- Job: the level plate inside a toy excavator's undercarriage. It sets the distance between the two tracks and holds the upright keel.
- Datum: plate centre, x to the rear.
- Tracks: upright plates 3 mm thick, inner faces 27 mm either side of the centre line. Each has two slots, 20.8 x 2.92 mm, centred at x = -33.5 and +33.5, and is pressed on from the side.
- Keel: 3 mm thick, on the centre line. Its two tabs, 20 mm long and 3 mm deep, enter from above at x = -36.5 and +39.5.
- Load: about 2.1 N, when the toy is lifted by its cab.
- Room: 170 mm long between the tracks.
- A child assembles it without glue or tools. Indoor use, with some water spills.
- 20,000 a year. No dedicated tooling.

The plate has to locate three others squarely and grip them by friction. Laser-cut 3 mm plywood suits the 2.92 mm slots and needs no tool.

The body is 54 mm wide, so its long edges butt against both tracks and set their spacing. Four tabs, 21 mm long, reach 3 mm further on each side and end flush with the tracks' outer faces. They are 0.2 mm longer than their slots. That gives the grip, whatever the sheet's real thickness. Their 67 mm pitch keeps each track from swivelling. Lead-ins of 0.5 mm help a child start them.

The keel's slots are 19.8 x 2.92 mm, again 0.2 mm short. The body is 138 mm long, which leaves at least 19 mm of wood beyond each keel slot.

The model, in FreeCAD:

```python
"""Chassis."""

import FreeCAD as App
import Part
from FreeCAD import Vector

SHEET = 3  # set to the measured thickness of each batch
GRIP = 0.2  # every slot is this much shorter than its tab: twice the laser's scatter, whatever the sheet's thickness
PINCH = 0.08  # light press across a tab, which no joint relies on
SLOT = SHEET - PINCH
LEAD = 0.5  # lead-in on tabs
TRACK_Y = 28.5
CHASSIS_X = 9
CHASSIS_L = 138
CHASSIS_TAB, CHASSIS_PITCH = 21, 67
KEEL_FRONT = -49
KEEL_HEEL = 70
KEEL_TAB, KEEL_PITCH = 20, 76
KEEL_X = (KEEL_FRONT + KEEL_HEEL) / 2


def tongue(length, span):
    """A strip along Y whose two ends are tabs with lead-ins."""
    x, y = length / 2, span / 2
    points = [
        Vector(-x + LEAD, -y, 0),
        Vector(x - LEAD, -y, 0),
        Vector(x, -y + LEAD, 0),
        Vector(x, y - LEAD, 0),
        Vector(x - LEAD, y, 0),
        Vector(-x + LEAD, y, 0),
        Vector(-x, y - LEAD, 0),
        Vector(-x, -y + LEAD, 0),
    ]
    strip = Part.Face(Part.makePolygon(points + points[:1]))
    return strip.extrude(Vector(0, 0, SHEET))


width = 2 * TRACK_Y - SHEET
plate = Part.makeBox(CHASSIS_L, width, SHEET, Vector(-CHASSIS_L / 2, -width / 2, 0))

tongues = []
slots = []
for side in (-1, 1):
    strip = tongue(CHASSIS_TAB, 2 * TRACK_Y + SHEET)
    tongues.append(strip.translated(Vector(side * CHASSIS_PITCH / 2, 0, 0)))

    slot_l = KEEL_TAB - GRIP
    slot_x = KEEL_X - CHASSIS_X + side * KEEL_PITCH / 2
    slots.append(Part.makeBox(slot_l, SLOT, SHEET, Vector(slot_x - slot_l / 2, -SLOT / 2, 0)))

chassis = plate.multiFuse(tongues).removeSplitter().cut(slots)

result = chassis
Part.show(result)
```
